Half of the swinging gearbox that carries a floor robot's left wheel. Origin on the pivot axis, x toward the wheel's axle, y up, z outboard, mm.
- Motor: 24.4 x 30.8, on the pivot, with its face at z 0, a pilot of 6.4 and M3 threads 17 apart.
- Gears: on 2 mm pins at x 17.4 and 38.4 and on the axle at x 62, with tip radii of 14.2, 17.3 and 19. They run between z 2.3 and 11.2. A cover closes the box at z 11.7, held by three 2.2 x 9.5 thread-forming screws at (5.5, 12.3), (5.5, -12.3) and (85.2, 0).
- Axle bush: 8 across, 8 long, ending at z 1.8.
- Wheel: 68 across, begins at z -1. Inside radius 27 it is hollow as far as z -7.5, but for a dust ring of inner radius 10.3.
- Pivot bearing: radius 14.05, from z -23.4 to -21.4.
- Swing: 27 degrees down. The upper stop is 21.8 above the axle. The lower stop is the end of a slot in the wheel's housing, at (7.7, 24.5) and from z -10 to 2.5. Fully dropped, the arm presses a switch whose tip is at (7.4, 27.4, -8) by about 0.9.
- Load: 18 N at the wheel; hair and dust.
- 100,000 a year.

The gear centres must stay put under load and beside a warm motor, so the case is moulded in nylon with 30% glass.

- The motor's sleeve doubles as the pivot. It is 28 across at its root and 27.6 at its end, so it turns freely in the 14.05 bearing, and the motor only turns on the spot as the arm swings.
- Inside, the walls leave at least 0.7 round the gear tips, and the two screw bosses by the pivot leave 0.5. The floor is 1.8.
- The bush is pressed into 7.94 and stops on a shoulder. With the wheel's middle at z -10 and the axle's outer end held in the cover, it carries about 1.6 x 18 = 29 N, or 0.7 MPa on 5 x 8.
- A ring of radius 9.4 stands inside the wheel's ring and makes a crooked path for hair.
- A finger that ends 30 from the pivot presses the switch. It also meets the end of the housing's slot, and so stops the arm at full drop.
- Sleeve and gear room open to opposite sides, so the mould parts at z 0 without slides.

CAD program (FreeCAD, mm):

```python
"""Left arm case."""

import FreeCAD as App
import Part
from FreeCAD import Vector
from math import acos, atan2, cos, hypot, pi, radians, sin, tan


def onward(start, length, angle):
    return (start[0] + length * cos(radians(angle)), start[1] + length * sin(radians(angle)))


def grip(d):
    """The interference of a press fit in plastic."""
    return min(round(d / 125, 2), 0.1)


SMALL_PILOT = 1.75
PIN_SEAT = 2.03
WHEEL_STAGES = ((0.6, 12, 46), (0.7, 12, 48), (0.8, 13, 46))  # module, driver's teeth, follower's teeth
GEAR_X = [sum(m * (a + b) / 2 for m, a, b in WHEEL_STAGES[:n]) for n in (1, 2, 3)]
ARM_L = GEAR_X[2]
ARM_DROP = 27
ARM_W = 11.7
ARM_OUTLINE = ((0, 0, 14.1), (GEAR_X[0], 0, 17), (GEAR_X[1], 0, 20.1), (ARM_L, 0, 21.8))
ARM_SCREWS = ((5.5, 12.3), (5.5, -12.3), (ARM_L + 23.2, 0))
CASE_T = 1.8
HORN_ANGLE = 90 + ARM_DROP / 2
HORN_W = 3.5
HERE = ((0, 0),)


def rect(x0, x1, y0, y1, z):
    return Part.makePolygon([Vector(x0, y0, z), Vector(x1, y0, z), Vector(x1, y1, z), Vector(x0, y1, z), Vector(x0, y0, z)])


def band(circles, z):
    """The outline of a band drawn tight round circles (x, y, r)."""
    outer = [max(circles, key=lambda c: c[0] * cos(radians(a + 0.3)) + c[1] * sin(radians(a + 0.3)) + c[2]) for a in range(360)]
    chain = [c for c, before in zip(outer, outer[-1:] + outer) if c != before]
    pairs = list(zip(chain, chain[1:] + chain[:1]))
    normals = [atan2(b[1] - a[1], b[0] - a[0]) - acos((a[2] - b[2]) / hypot(b[0] - a[0], b[1] - a[1])) for a, b in pairs]
    rim = lambda c, t: Vector(c[0] + c[2] * cos(t), c[1] + c[2] * sin(t), z)
    edges = []
    for (a, b), come, go in zip(pairs, normals[-1:] + normals, normals):
        edges.append(Part.Arc(rim(a, come), rim(a, come + (go - come) % (2 * pi) / 2), rim(a, go)).toShape())
        edges.append(Part.LineSegment(rim(a, go), rim(b, go)).toShape())
    return Part.Wire(edges)


def grown(circles, grow):
    return [(x, y, r + grow) for x, y, r in circles]


def pad(circles, z0, z1, draft=1):
    """A band round circles from z0 to z1, up or down; it narrows by the draft on the way."""
    inset = abs(z1 - z0) * tan(radians(draft))
    return Part.makeLoft([band(circles, z0), band(grown(circles, -inset), z1)], True, True)


def spun(*corners):
    """Revolves corners (r, z) about z."""
    points = [Vector(r, 0, z) for r, z in corners + corners[:1]]
    return Part.Face(Part.makePolygon(points)).revolve(Vector(0, 0, 0), Vector(0, 0, 1), 360)


def boss(d, z0, z1, at=HERE, draft=1):
    """Round solids from z0 to z1, up or down, at places (x, y)."""
    height = abs(z1 - z0)
    axis = Vector(0, 0, 1 if z1 > z0 else -1)
    if draft == 0:
        return [Part.makeCylinder(d / 2, height, Vector(x, y, z0), axis) for x, y in at]
    end = d / 2 - height * tan(radians(draft))
    return [Part.makeCone(d / 2, end, height, Vector(x, y, z0), axis) for x, y in at]


def hole(d, z0, z1, at=HERE, draft=0):
    return boss(d, z0, z1, at, draft)


def horn(length, width=HORN_W):
    return [(*onward((0, 0), 13.8, HORN_ANGLE), width / 2), (*onward((0, 0), length, HORN_ANGLE), HORN_W / 2)]


def make_left_arm_case():
    axle, pins = [(ARM_L, 0)], [(x, 0) for x in GEAR_X[:2]]
    p = pad(ARM_OUTLINE, 0, ARM_W)
    p = p.fuse(pad([(ARM_L + 20, 0, 2.8), (*ARM_SCREWS[2], 2.7)], 0, ARM_W))
    p = p.fuse(pad(horn(28.5), 0, -9))  # finger for the lift switch
    p = p.fuse(boss(28, 0, -24.5, draft=0.5))  # the motor's sleeve is the inboard trunnion
    inset = 20.7 * tan(radians(0.5))
    rib = [rect(-1, 1, -15.6, -13, 0), rect(-1 + inset, 1 - inset, -15.6 + inset, -13 - inset, -20.7)]
    p = p.fuse(Part.makeLoft(rib, True, True)).removeSplitter()  # thrust rib
    p = p.cut(pad(grown(ARM_OUTLINE, -1.9), ARM_W, CASE_T))
    p = p.fuse(boss(4.8, 0, ARM_W, ARM_SCREWS[:2])).removeSplitter()
    p = p.cut(hole(24.95, -24.5, 0, draft=0.5))
    p = p.fuse(boss(11, 0, -7.1, axle))
    p = p.fuse(spun((8, 0), (9.4, 0), (9.3, -5), (8.1, -5)).translated(Vector(ARM_L, 0, 0)))  # dust ring
    p = p.fuse(boss(5, 0, -1.8, pins)).removeSplitter()
    p = p.cut(hole(PIN_SEAT, CASE_T, -0.6, pins))
    p = p.cut(hole(8 - grip(8), CASE_T - 8, CASE_T, axle))  # the bush stops on a shoulder
    p = p.cut(hole(8.6, CASE_T, CASE_T - 0.6, axle, 30))
    p = p.cut(hole(5.8, -8, 0, axle))
    p = p.cut(hole(6.5, 0, CASE_T))
    p = p.cut(hole(3.2, 0, CASE_T, [(0, 8.5), (0, -8.5)]))
    p = p.cut(hole(SMALL_PILOT + 0.05, ARM_W, 3, ARM_SCREWS, 0.5))
    return p.removeSplitter()


result = make_left_arm_case()
Part.show(result)
```
